The side sheets of a wheel guard are cut alike for both sides of the wheel. On the inner side a half-round notch clears the wheel motor. On the outer side nothing needs it, and leaves would catch in it. This part closes the outer notch.

1. The sheet is 2 mm steel. The notch has a radius of 154 mm about the wheel's axis, and opens at the sheet's rear edge, 6 mm ahead of the axis.
2. The part lies against the sheet's inner face. A 13.5 mm hole in the sheet, 174 mm ahead of the axis, is free for joining.
3. A round cap is held on its outer face by four 4.8 mm tapping screws: 43 mm ahead of the axis at ±69 mm height, and 109 mm ahead at ±42 mm.
4. Leaves and a leaning hand press on it, up to 100 N.
5. Sixteen a year, for outdoor use.

This is a patch with light loads, so it takes the guard's own material: 2 mm DC01, laser-cut flat and welded in, then coated with the guard. The coat doesn't reach between the two sheets, where rain would rust them, so the edges of the lap are closed with paintable seam sealer after welding.

Its shape follows the notch with a lap. A radius of 186 mm covers the 154 mm notch by 32 mm all round, which gives room for welds and keeps the sheet's 13.5 mm hole within the lap. That hole takes a plug weld at the front, where the patch would otherwise gape.

The disc is cut off straight 6 mm ahead of the wheel's axis, flush with the sheet's rear edge, so no corner stands out to catch leaves. The laser leaves this edge sharp, and a leaning hand meets it, so it is broken by 0.3 mm at 45 degrees, ground on before coating and not drawn.

Four 3.8 mm pilot holes take the cap's tapping screws directly in the 2 mm sheet. Nuts would have to be held from behind, between patch and wheel, whenever the cap comes off.

CAD program (FreeCAD, mm):

```python
"""Notch cover."""

import math

import FreeCAD as App
import Part
from FreeCAD import Vector

TAPPING_PILOT = 3.8
WHEEL_Y = -100
RING = (300, 15)
GUARD_T = 2
GUARD_REAR = -106
GUARD_NOTCH, NOTCH_LAP = RING[0] / 2 + 4, 32
HUB_COVER_Y = GUARD_REAR - 47
HUB_COVER_SCREWS = [(10, 69), (-56, 42), (-56, -42), (10, -69)]


def pierce(shape, d, points):
    """Holes right through, along z."""
    box = shape.BoundBox
    holes = [Part.makeCylinder(d / 2, box.ZLength + 2, Vector(x, y, box.ZMin - 1))
             for x, y in points]
    return shape.cut(holes)


def moved(points, about):
    return [(about[0] + x, about[1] + y) for x, y in points]


radius = GUARD_NOTCH + NOTCH_LAP
edge_x = GUARD_REAR - WHEEL_Y
edge_y = math.sqrt(radius**2 - edge_x**2)
z = -GUARD_T / 2

top = Vector(edge_x, edge_y, z)
bottom = Vector(edge_x, -edge_y, z)
arc = Part.Arc(top, Vector(-radius, 0, z), bottom).toShape()
edge = Part.LineSegment(bottom, top).toShape()  # this edge is broken 0.3 x 45 degrees, ground on and not drawn
cover = Part.Face(Part.Wire([arc, edge])).extrude(Vector(0, 0, GUARD_T))
cover = pierce(cover, TAPPING_PILOT, moved(HUB_COVER_SCREWS, (HUB_COVER_Y - WHEEL_Y, 0)))

result = cover
Part.show(result)
```
